The emergency stop of a hand-guided lifting arm sits on the narrow side of its control column, where a passing hip or reel could press it by accident. This part protects it, yet a flat palm must still latch the button (ISO 13850).

- Button: M22 barrel, body 30 across and 8 high, mushroom 40 across with its top 26 above the seat. It sits on this part, and fingers must be able to twist it free.
- Its ring nut, 28 across, is tightened behind this part on the bench, and then passes through a 29 mm hole in the column.
- Column side: 60 mm wide with both edges bevelled 3 mm, which leaves 54 flat; 4 mm wall, with M4 threads 25 above and below the button's axis.
- Knocks from people and reels; sealed against splashes.
- One per machine, 20 a year.

Palm and accident differ in shape: a palm is flat and soft, a corner or hip usually comes from the side. So I put a round collar about the mushroom and keep it lower. The button's top is 3 + 26 = 29 mm above the column, and the rim stops at 20, which leaves 9 mm for the palm.

The collar is 60 mm inside. That gives 10 mm all round the mushroom for fingers to twist it. Outside it is 68, tapered to 64 at the foot, so at the foot it overhangs the column by only 2 mm each side, and the column's flat by 5.

The column's hole is too large to hold the button, so the 3 mm floor does that, with a 22.5 mm bore. Two 4.5 mm holes take screws to the column, clear of the mushroom for a straight key. The foot is bedded in sealant, which keeps splashes out of the column's hole and the two threads.

Being round, it is turned from 6061. Plain aluminium is the wrong colour, though: the floor is the background of a red emergency stop, which ISO 13850 wants yellow. So it is anodised and dyed yellow all over, after turning and drilling. The colour lies in the oxide, so knocks don't flake it off like paint, and the layer is far thinner than the 0.25 mm that the bore leaves round the button's barrel.

CAD program (FreeCAD, mm):

```python
"""Stop guard, anodised yellow as the red button's background. The mushroom stands 9 above the rim, so a flat palm latches it (ISO 13850)."""

import FreeCAD as App
import Part
from FreeCAD import Vector

CLEAR = {3: 3.4, 4: 4.5, 5: 5.5, 6: 6.6, 8: 9, 10: 11, 12: 13.5, 16: 17.5}
STOP_GUARD_SCREWS = (-25, 25)
Z = Vector(0, 0, 1)


def rods(d, spots, way, length):
    return [Part.makeCylinder(d / 2, length, Vector(*spot), way) for spot in spots]


def chamfered(profile):
    """A turned profile of (diameter, z) or (diameter, z, chamfer), as points (radius, 0, z)."""
    points, out = [Vector(p[0] / 2, 0, p[1]) for p in profile], []
    for k, (corner, given) in enumerate(zip(points, profile)):
        ends = [points[k - 1], points[(k + 1) % len(points)]] if len(given) == 3 else []
        out += [corner + (end - corner).normalize() * given[2] for end in ends] or [corner]
    return out


def turned(profile):
    points = chamfered(profile)
    face = Part.Face(Part.makePolygon(points + points[:1]))
    return face.revolve(Vector(0, 0, 0), Z, 360)


STOP_GUARD_T = 3
STOP_GUARD = [(22.5, 0), (64, 0), (68, 4), (68, 20, 1), (60, 20), (60, STOP_GUARD_T), (22.5, STOP_GUARD_T)]

part = turned(STOP_GUARD)
part = part.cut(rods(CLEAR[4], [(0, y, 0) for y in STOP_GUARD_SCREWS], Z, STOP_GUARD_T))

result = part
Part.show(result)
```
